Inside our tester, the optics' pigtail is spliced to the test port's pigtail. The spare length and the splice need a home on the back of the main board.

Take the board's rear face as Z 0 and the middle of the free area as X 0, Y 0. The board is 1.6 mm thick with 2.4 mm holes at (0, 12) and (0, -6), for our 2.2 x 8 thread-forming screws, driven from the far side. The fibre is 0.9 mm over its jacket and tolerates a 7.5 mm bend radius; stay well above that. The splice sleeve is 2.4 x 25 mm, and must lie straight.

A card socket 1.7 mm tall occupies X 12 to 28, Y 2 to 16. A tall jack begins at X -27.8. Below Y -6 the battery hangs at Z 13. Fibre is wound by hand and must not spring off while the case is open.

Twice the fibre's bend limit fits beside the jack, so the drum is an oval with ends of 15 mm radius and 30 mm between their centres. The long sides give the 25 mm splice a straight place to lie.

It is injection-moulded in PC-ABS with a 1.3 mm wall. The drum runs from Z 4.5 to 9.9, above the card socket and 3.1 mm short of the battery. Two hollow legs reach down to the board, and each takes 6.4 mm of screw.

Ears reach 3 mm beyond the drum to keep the turns on. Three lie at the bottom edge and four at the top, with 2.8 mm between the two levels. No upper ear lies over a lower one, so the mould opens straight without slides.

A shelf on one long side carries a groove 2.5 mm wide and open at the top, where the splice sleeve is laid in and glued.

CAD program (CadQuery, mm):

```python
"""Fibre spool."""

from math import radians, tan
import cadquery as cq

DRAFT = 0.6
RIB = 1.3
SCREW_L = 8
PILOT = 1.8
BOSS_D = 5
SPOOL_R = 15
SPOOL_RUN = 30
SPOOL_Z = 4.5
SPOOL_H = 5.4
SPOOL_LEGS = (12, -6)
EAR = (3, 7)
SPLICE_D = 2.4
SPLICE_L = 25
SPLICE_X = 19.25
SPLICE_Z = SPOOL_Z + RIB + SPLICE_D / 2 + 0.05
LOW = (True, True, False)


def turned(points):
    """A solid of revolution about Z, from (diameter, z)."""
    return cq.Workplane("XZ").polyline([(d / 2, z) for d, z in points]).close().revolve()


def post(d, tip, root):
    """A drafted boss or core pin along Z, d across at its tip."""
    return turned([(0, tip), (d, tip), (d + 2 * abs(root - tip) * tan(radians(DRAFT)), root), (0, root)])


def turn(angle):
    """A turn about Z."""
    return cq.Location(cq.Vector(0, 0, 0), cq.Vector(0, 0, 1), angle)


def ears(angles):
    """Places on the rim of both of the spool's round ends."""
    return [
        turn(end)
        * cq.Location(cq.Vector(0, SPOOL_RUN / 2, 0))
        * turn(a)
        * cq.Location(cq.Vector(SPOOL_R + EAR[0] / 2 - 0.5, 0, 0))
        for end in (0, 180)
        for a in angles
    ]


def drafted_slot(r, taper):
    """The spool's long round outline, r at its underside."""
    return (
        cq.Workplane("XY", origin=(0, 0, SPOOL_Z))
        .slot2D(SPOOL_RUN + 2 * r, 2 * r, 90)
        .extrude(SPOOL_H, taper=taper)
    )


UPPER_EARS = ears((30, 150))
LOWER_EARS = ears((90,)) + [cq.Location(cq.Vector(0.5 - SPOOL_R - EAR[0] / 2, 0, 0))]

spool = drafted_slot(SPOOL_R + 0.06, DRAFT).cut(drafted_slot(SPOOL_R - RIB - 0.06, -DRAFT))

for y in SPOOL_LEGS:
    spool = spool.union(
        cq.Workplane("XY", origin=(0, y, SPOOL_Z)).box(2 * SPOOL_R - 1.5, BOSS_D + 1, RIB, centered=LOW)
    )

for z, places in ((SPOOL_Z, LOWER_EARS), (SPOOL_Z + SPOOL_H - RIB, UPPER_EARS)):
    ear = cq.Workplane("XY", origin=(0, 0, z)).box(EAR[0] + 1, EAR[1], RIB, centered=LOW)
    for place in places:
        spool = spool.union(cq.Workplane(obj=ear.val().moved(place)))

# a shelf with a straight groove for the splice
spool = spool.union(
    cq.Workplane("XY", origin=(SPOOL_R - 1, 0, SPOOL_Z)).box(
        SPLICE_X - SPOOL_R + 4, SPLICE_L + 2, RIB, centered=(False, True, False)
    )
)
groove = (
    cq.Sketch()
    .trapezoid(SPLICE_D + 2.3, SPLICE_D + 0.2, 88)
    .push([(0, 1)])
    .slot(2, SPLICE_D + 0.1, angle=90, mode="s")
    .reset()
)
spool = spool.union(
    cq.Workplane("XZ", origin=(SPLICE_X, SPLICE_L / 2, SPLICE_Z)).placeSketch(groove).extrude(SPLICE_L)
)

for y in SPOOL_LEGS:
    for tip in (0, SCREW_L - 1):
        spool = spool.union(post(BOSS_D - 0.4, tip, SPOOL_Z + RIB / 2).translate((0, y, 0)))
for y in SPOOL_LEGS:
    for root in (0, SCREW_L - 1):
        spool = spool.cut(post(PILOT - 0.1, SPOOL_Z, root).translate((0, y, 0)))

result = spool
```
